In a rotary indexer this part carries the worm under its wheel, and lifts it 0.3 mm to take up wear. Datum: housing bore axis, lengthwise from below the wheel's axis, plus toward the motor.

- Housing: 46 mm bore, 56 mm from 98 to 115.
- Worm: 27.75 mm across, entering from the motor end; axis 1.5 mm forward.
- Bearings: 25 x 20 mm at -72 to -52; 35 mm pair at 86 to 106, then an M42x1 nut.
- Wheel: above, 10.5 mm forward to 7.5 mm back.
- A dog on the wheel passes 11 mm above the axis, 9.5 to 21.5 mm back.
- Two M6 screws from behind, at 79, 10.5 mm above and below the axis.
- End clamp: bears on the housing at -72.3; four M4 screws on a 34.5 mm circle round the worm axis.
- Thrust 1.5 kN either way; oil bath below from -50 to 56, none to reach the M6 screws.
- An oil window beyond the end clamp shows the bath's level.
- 300 a year.

Rolling a tube whose bore is off centre raises the worm without moving its bearings apart. With 1.5 mm of offset, 12 degrees of roll gives 1.5 x sin 12° = 0.31 mm. Ductile iron is turned outside, then bored off centre for both bearing seats and the nut's thread. The 30 mm bore between them lets the worm through.

A collar at the motor end takes thrust one way, and the end clamp takes it the other. The two M6 screws bear on a flat behind, which leaves 3 mm of wall over the bore. O-rings on both sides of the flat keep oil from the screws.

An 86 mm window, cut down to 8 mm above the axis, admits the wheel. Its back wall is 3 mm lower over 40 mm. Uncut, that wall would rise to 12.3 mm with the worm let right down, and the dog passes at 11 mm. Three 10 mm holes underneath let oil in. A groove underneath, 6 mm wide and 3 mm deep, runs from the clamped end to -44 and leads oil from the bath to the oil window.

CAD program (CadQuery, mm):

```python
"""Eccentric tube. Z runs along the housing bore toward the motor, Y is up and X points to the back."""

from math import dist

import cadquery as cq

PITCH = {3: 0.5, 4: 0.7, 5: 0.8, 6: 1, 8: 1.25, 10: 1.5}
CORE = {3: 2.5, 4: 3.3, 5: 4.2, 6: 5, 8: 6.8, 10: 8.5}
THREAD_DEPTH = {3: 7, 4: 10, 5: 11, 6: 12, 8: 19, 10: 21}
BODY_RIGHT = 115
GLAND_WIDTH, GLAND_DEPTH = 4, 2.45  # grooves for 3 mm cord
NEEDLE_SEAT = 24.98
NEEDLE_WIDTH = 20
NEEDLE_STOP_D = 22
THRUST_D, THRUST_WIDTH, THRUST_START = 35, 10, 86  # a pair of 7003
THRUST_END = THRUST_START + 2 * THRUST_WIDTH
ECCENTRIC, TUBE_D, TUBE_BORE, TUBE_END, TUBE_MOUTH_D, TUBE_SEAT = 1.5, 46, 30, -72, 56, 98
WINDOW_LENGTH, WINDOW_FLOOR, FLAT_WIDTH, FLAT_FLOOR = 86, 8, 11, 16.5
DOG_WAY_LENGTH, DOG_WAY_DEPTH = 40, 3
TUBE_FIT, TUBE_COLLAR_D, NEEDLE_END = TUBE_D - 0.04, TUBE_MOUTH_D - 0.1, TUBE_END + NEEDLE_WIDTH
TUBE_GLAND, COLLAR_GLAND = 61.5, 101  # an O-ring on each side of the adjusting screws
OIL_HOLE, OIL_HOLES, OIL_WAY = 10, (-33, 0, 33), (6, 3, 28)  # way: width, depth, length
RING_THREAD = 42
ADJUSTER_X = 79
TUBE_SCREWS = (34.5 / 2, 45, 360, 4)  # radius, start, sweep, count


def gland(d, start, way=1):
    """An O-ring groove in a section: way 1 on a rising outside, -1 on a falling bore."""
    root, end = d - 2 * way * GLAND_DEPTH, start + way * GLAND_WIDTH
    return [(d, start), (root, start), (root, end), (d, end)]


TUBE = [(0, TUBE_END), (TUBE_FIT, TUBE_END, 1), *gland(TUBE_FIT, TUBE_GLAND), (TUBE_FIT, TUBE_SEAT), (TUBE_COLLAR_D, TUBE_SEAT, 0.5),
        *gland(TUBE_COLLAR_D, COLLAR_GLAND), (TUBE_COLLAR_D, BODY_RIGHT, 0.5), (0, BODY_RIGHT)]
TUBE_HOLLOW = [(0, TUBE_END), (NEEDLE_SEAT + 1, TUBE_END), (NEEDLE_SEAT, TUBE_END + 1), (NEEDLE_SEAT, NEEDLE_END),
               (NEEDLE_STOP_D, NEEDLE_END), (NEEDLE_STOP_D, NEEDLE_END + 3), (TUBE_BORE, NEEDLE_END + 3),
               (TUBE_BORE, THRUST_START), (THRUST_D, THRUST_START), (THRUST_D, THRUST_END - 0.5), (RING_THREAD + 0.5, THRUST_END - 0.5),
               (RING_THREAD + 0.5, THRUST_END + 1.5), (RING_THREAD, THRUST_END + 1.5), (RING_THREAD, BODY_RIGHT), (0, BODY_RIGHT)]


def chamfered(section):
    """The (radius, station) corners of a section, with its chamfers cut."""
    corners, points = [(p[0] / 2, p[1]) for p in section], []
    for i, here in enumerate(corners):
        if len(section[i]) == 2:
            points.append(here)
            continue
        for other in (corners[i - 1], corners[(i + 1) % len(corners)]):
            points.append(tuple(a + (b - a) * section[i][2] / dist(here, other) for a, b in zip(here, other)))
    return points


def turned(section):
    return cq.Workplane("XZ").polyline(chamfered(section)).close().revolve(360, (0, 0, 0), (0, 1, 0))


def tube_screws(d, depth):
    return (
        cq.Workplane("XY", origin=(-ECCENTRIC, 0, TUBE_END))
        .polarArray(*TUBE_SCREWS)
        .circle(d / 2)
        .extrude(depth)
    )


hollow = turned(TUBE_HOLLOW)
tube = turned(TUBE).cut(hollow.translate((-ECCENTRIC, 0, 0)))

# window for the wheel
tube = tube.cut(
    cq.Workplane("XY", origin=(0, WINDOW_FLOOR, 0))
    .box(TUBE_D, TUBE_D, WINDOW_LENGTH, centered=(True, False, True))
)
# way for the home dog: this wall rises as the worm is let down
tube = tube.cut(
    cq.Workplane("XY", origin=(0, WINDOW_FLOOR - DOG_WAY_DEPTH, 0))
    .box(TUBE_D, TUBE_D, DOG_WAY_LENGTH, centered=(False, False, True))
)
# flat for the adjusting screws
tube = tube.cut(
    cq.Workplane("XY", origin=(FLAT_FLOOR, 0, ADJUSTER_X))
    .box(TUBE_D, TUBE_D, FLAT_WIDTH, centered=(False, True, True))
)
# oil from the sump to the worm, and to the oil window
tube = tube.cut(
    cq.Workplane("XZ", origin=(0, -TUBE_D / 2, 0))
    .pushPoints([(0, x) for x in OIL_HOLES])
    .circle(OIL_HOLE / 2)
    .extrude(-TUBE_D / 2)
)
tube = tube.cut(
    cq.Workplane("XZ", origin=(0, -TUBE_D / 2, TUBE_END))
    .slot2D(2 * OIL_WAY[2], OIL_WAY[0], 90)
    .extrude(-OIL_WAY[1])
)
tube = tube.cut(tube_screws(4, THREAD_DEPTH[4]))
tube = tube.cut(tube_screws(CORE[4], THREAD_DEPTH[4] + 2.5 * PITCH[4]))

result = tube
```
